- Balances a tray that a crank pin drives in a small circle, at up to 2,500 rpm.
- Datum: the crank's axis and the top face of its flywheel, z up. The pin's axis is at x = -1.8 mm.
- To balance: 2.7 kg of tray and load, and 0.12 kg of pin and bearing ring, all at 1.8 mm. That is 5.1 kg mm, within 5%.
- Flywheel: 100 mm across, with M4 threads at (37, ±20).
- A bearing holder, 66 mm across, stands round the pin's axis from z = 1 upward. It doesn't turn with the flywheel and must not be touched.
- A fixed roof is at z = 14.
- The motor pulley's rim comes within 55 mm of the crank's axis.
- Indoor air, some damp. 600 needed each year.

Room is short, so density counts: the same shape in aluminium would give only about a third of the moment. I take 12 mm steel plate, which leaves 2 mm under the roof.

The outline is a crescent. Outside it follows the flywheel's 50 mm radius. Inside it is cut to 35.5 mm round the pin's axis, which keeps 2.5 mm from the bearing holder all the way round. It starts at x = 10, since metal nearer the axis adds little. The area is about 1,770 mm² and the mass, with the screws that fill its holes, 166 g, centred 31.2 mm out: 0.166 x 31.2 = 5.2 kg mm, inside the band.

Laser cutting gives this outline without a tool. The two screw holes are countersunk, so no head stands up toward the roof. The ends are rounded 3 mm, and zinc plating keeps off rust.

The part in CadQuery (millimetres):

```python
"""Counterweight. Runs beside the crank bearing, as high as the housing allows. It balances the tray and a full rack.
With over 1 kg of samples the vibration sensor lowers the speed, to 1300 rpm at 4.5 kg."""

import math

import cadquery as cq

CLEAR = {3: 3.2, 4: 4.5, 5: 5.5, 10: 11}
SINK = 2.24  # ISO 10642 head over thread
THROW = 1.8  # half the orbit; the tray stands at the left of it
HOLDER_D = 66
FLYWHEEL_D = 100
WEIGHT_T, WEIGHT_GAP, WEIGHT_X, WEIGHT_R, WEIGHT_SCREWS = 12, 2.5, 10, 3, [(37, -20), (37, 20)]

outer_r = FLYWHEEL_D / 2
inner_r = HOLDER_D / 2 + WEIGHT_GAP  # centred on the tray, at x = -THROW
outer_y = math.sqrt(outer_r**2 - WEIGHT_X**2)
inner_y = math.sqrt(inner_r**2 - (WEIGHT_X + THROW) ** 2)

weight = (
    cq.Workplane("XY")
    .moveTo(WEIGHT_X, -outer_y)
    .threePointArc((outer_r, 0), (WEIGHT_X, outer_y))
    .lineTo(WEIGHT_X, inner_y)
    .threePointArc((inner_r - THROW, 0), (WEIGHT_X, -inner_y))
    .close()
    .extrude(WEIGHT_T)
    .edges("|Z")
    .fillet(WEIGHT_R)
    .faces(">Z")
    .workplane(origin=(0, 0, WEIGHT_T))
    .pushPoints(WEIGHT_SCREWS)
    .cskHole(CLEAR[4], SINK * 4, 90)
)

result = weight
```
